- Thickens a plate where it holds the end of a guide rod. The rods carry a robot's whole wrist and pane.
- The plate is 12 mm thick, with a 50.3 mm hole and a round end of 94 mm about it.
- The rod is 50 mm thick and goes right through. A washer 58 mm across is screwed to its end and must bear on this part.
- Load at each rod end: about 25 kN across the rod, coming and going with every pane.
- The rod must still slide out for service.
- Wet sites. Quantity: 240 a year.

On the 12 mm plate alone the rod presses with 25,000 / (50 × 12) = 42 MPa. That isn't much for the steel, but the load comes and goes and the hole would slowly hammer oval. Another 6 mm brings it down to 28 MPa.

A welded ring does this only where it is needed, and costs less than cutting the whole plate from thicker stock. I laser-cut it from 6 mm S355.

Its outside is 82 mm. That leaves a 6 mm step to the plate's round end for the fillet weld, and more than enough face for the 58 mm washer. The hole is 50.3, the same as the plate's, so a mandrel through both lines them up for welding and the rod still slides out.

CAD program (CadQuery, mm):

```python
"""Fork boss."""

import cadquery as cq

LIGHT = 6
LUG_PLAY = 0.3
PIVOT_PIN = 50
SHIFT_ROD = PIVOT_PIN
SIDE = "XZ"


def make_fork_boss():
    return (
        cq.Workplane(SIDE)
        .circle(82 / 2)
        .circle((SHIFT_ROD + LUG_PLAY) / 2)
        .extrude(LIGHT / 2, both=True)
    )


result = make_fork_boss()
```
